- Lever under an aileron of a micro aeroplane, through which a pushrod swings it ±20°.
- Datum: the hinge line, level with the aileron's underside; x aft, y up.
- Aileron: foam sheet 2 mm thick, its front edge at x 0.5. The wing's edge is at x -0.5 and slopes forward, away from the hinge, as it rises.
- Pushrod: 0.5 mm wire with a Z-bend that passes through the horn parallel to the hinge, at x 0, y -10.6. It must turn freely.
- Load: 0.05 N along the pushrod, either way.
- The worker has no jig to place it, and the lever must end up square under the hinge.
- Dry halls and damp grass, 5 to 35 °C.
- 100,000 a year.

At 0.05 N strength is no issue. Placing the part and spreading its pull over soft foam are.

It is moulded in nylon, which wears well against a turning wire, and parted in the blade's middle plane. A foot 6 mm wide, 0.7 mm thick and about 9 mm long is glued under the aileron. At its front a lip 0.6 mm thick rises 1.2 mm against the aileron's edge. The worker pushes the lip home, and the eye is then exactly under the hinge. The lip leaves 0.4 mm to the wing at neutral, and the wing's slope makes room when the aileron goes up.

The blade is 0.8 mm thick and tapers from the foot to a round eye 2.4 mm across. Its hole is 0.7 mm, so the 0.5 mm wire can turn and its bend can be threaded through.

The part in build123d (millimetres):

```python
"""Horn. In the hinge's frame: its lip sets the eye square under the hinge."""

from build123d import *

AILERON = [(0.5, -66.5), (28.5, -71), (22.5, 62.9), (0.5, 57)]  # aft, outboard
ARM_T = 0.8
HORN_R, HORN_FOOT_L, HORN_FOOT_W, HORN_FOOT_T = 10.6, 9, 6, 0.7
HORN_LIP_T, HORN_LIP_H = 0.6, 1.2  # lies against the aileron's leading edge
ROD_HOLE = 0.7

edge = AILERON[0][0]
with BuildPart() as horn:
    with BuildSketch():
        Polygon((edge, 0), (-1.1, -HORN_R), (1, -HORN_R - 0.4), (HORN_FOOT_L - 3, 0), align=None)
        with Locations((0, -HORN_R)):
            Circle(1.2)
            Circle(ROD_HOLE / 2, mode=Mode.SUBTRACT)
    extrude(amount=ARM_T / 2, both=True)
    with BuildSketch():
        Polygon((edge, 0), (edge, HORN_LIP_H), (edge - HORN_LIP_T, HORN_LIP_H), (edge - HORN_LIP_T, -HORN_FOOT_T), (HORN_FOOT_L, -HORN_FOOT_T), (HORN_FOOT_L, 0), align=None)
    extrude(amount=HORN_FOOT_W / 2, both=True)

result = horn.part
```
